We need a bracket root that grips a cart's 100 mm coated column and carries two arms. The datum is the column's axis at your underside; x is right and y is back. A 4 mm dowel sticks 5 out of the column's back, with its centre 2 above the datum, to set height and direction. The sample support's arm is 126 wide and bolts under you with two M6 at (±54, 116). The cable arm lies on top, 22 wide, with two M5 at (-73, 66) and (-89, 66). A hand may press 200 N down on the sample support at (0, 77), or on the cable arm at (-209, 106). It goes on over the column's top and must come off again. Near the magnets, so no steel. Ten a year.

I mill it from 16 mm 6061 as one flat shape, so ring and both arm seats stay in line. The column is stock tube, which may run 0.75 over its 100; with some 0.15 of coating, that is 0.5 too big to enter a fixed bore of 100.4. So each cart's coated column is measured from the dowel up, its widest place is entered in the program, and its own ring is bored 0.3 wider. The 100.1 that stands there is an example, and gives 100.4. Ring and column then stay together as a pair. The bore has a 0.5 chamfer at both ends: the underside goes on first, and a sharp edge there would scrape the coating. A 3 mm slit at the front and one M5 screw draw it tight. A 4.1 slot in the underside drops over the dowel, which carries the weight and stops it turning.

Behind the ring, a 126 wide tail meets the sample arm. A cross bar, 28 deep, takes the cable arm on its left end. The worst place is the bar's inner M5 hole: 200 N on a 136 mm lever over the remaining 23 x 16 gives 28 MPa.

The cable arm's load also tries to tilt the ring by 200 x 0.234 = 47 N m over only 15 of height between the chamfers. That grip is to be tested.

CAD program (CadQuery, mm):

```python
"""Stage collar. A slit collar with a cross bar and a tail for the stage arm."""

import cadquery as cq

LEAD_IN = 0.5
PIN_D = 4
PIN_PLAY = 0.1
COATED_D = 100.1  # the column over its coating, at its widest from the dowel up: measure each one, and enter it before its ring is bored
CLAMP_ROUND = 5.5
COLLAR_T = 16
COLLAR_D = 124
COLLAR_BORE = COATED_D + 0.3
COLLAR_LUG_W, COLLAR_LUG_END, COLLAR_SLIT, COLLAR_SCREW_Y = 18, -78, 3, -71
BAR_W, COLLAR_BAR_Y, COLLAR_NECK_W, TAIL_W, TAIL_END = 196, (52, 80), 104, 126, 128
STAGE_ARM_X = 54
STAGE_ARM_Y = 116
COLLAR_NOTCH_END = 58  # rests on a dowel in the column
HARNESS_ARM_Y = sum(COLLAR_BAR_Y) / 2
HARNESS_SCREWS = [(x, HARNESS_ARM_Y) for x in (-73, -89)]
CLEARANCE = {3: 3.4, 4: 4.5, 5: 5.5, 6: 6.6, 8: 9, 10: 11}


def nearest(edges, points):
    return [edges.edges(cq.selectors.NearestToPointSelector((*point, COLLAR_T / 2))).val() for point in points]


STAGE_ARM_SCREWS = [(s * STAGE_ARM_X, STAGE_ARM_Y) for s in (-1, 1)]


def collar_blank():
    front, back = COLLAR_BAR_Y
    blank = (
        cq.Workplane("XY")
        .circle(COLLAR_D / 2)
        .extrude(COLLAR_T)
        .moveTo(0, COLLAR_LUG_END)
        .rect(COLLAR_LUG_W, -COLLAR_LUG_END, centered=(True, False))
        .extrude(COLLAR_T)
        .moveTo(0, front)
        .rect(BAR_W, back - front, centered=(True, False))
        .extrude(COLLAR_T)
        .moveTo(0, front)
        .rect(TAIL_W, TAIL_END - front, centered=(True, False))
        .extrude(COLLAR_T)
        .moveTo(0, 0)
        .rect(COLLAR_NECK_W, front, centered=(True, False))
        .extrude(COLLAR_T)
    )
    inside = ((COLLAR_NECK_W, front), (COLLAR_NECK_W, front / 2), (TAIL_W, back), (COLLAR_LUG_W, -COLLAR_D / 2))
    corners = nearest(blank.edges("|Z"), [(s * width / 2, y) for width, y in inside for s in (-1, 1)])
    return blank.newObject(corners).fillet(CLAMP_ROUND)


collar = (
    collar_blank()
    .faces(">Z")
    .workplane(origin=(0, 0, COLLAR_T))
    .hole(COLLAR_BORE)
    .edges("%CIRCLE")
    .edges(cq.selectors.RadiusNthSelector(1))  # both mouths of the bore
    .chamfer(LEAD_IN)
)

slit = (
    cq.Workplane("XY")
    .box(COLLAR_SLIT, COLLAR_D, COLLAR_T, centered=(True, False, False))
    .translate((0, -COLLAR_D, 0))
)
clamp_screw = (
    cq.Workplane("YZ", origin=(-COLLAR_LUG_W / 2, COLLAR_SCREW_Y, COLLAR_T / 2))
    .circle(CLEARANCE[5] / 2)
    .extrude(COLLAR_LUG_W)
)
notch = (
    cq.Workplane("XY")
    .box(PIN_D + PIN_PLAY, COLLAR_NOTCH_END / 2, PIN_D, centered=(True, False, False))
    .edges("|Z")
    .fillet(COLLAR_SLIT / 2)
    .translate((0, COLLAR_NOTCH_END / 2, 0))
)

collar = (
    collar.cut(slit)
    .faces(">Z")
    .workplane(origin=(0, 0, COLLAR_T))
    .pushPoints(STAGE_ARM_SCREWS)
    .hole(CLEARANCE[6])
    .pushPoints(HARNESS_SCREWS)
    .hole(5)
    .cut(clamp_screw)
    .cut(notch)
)

result = collar
```
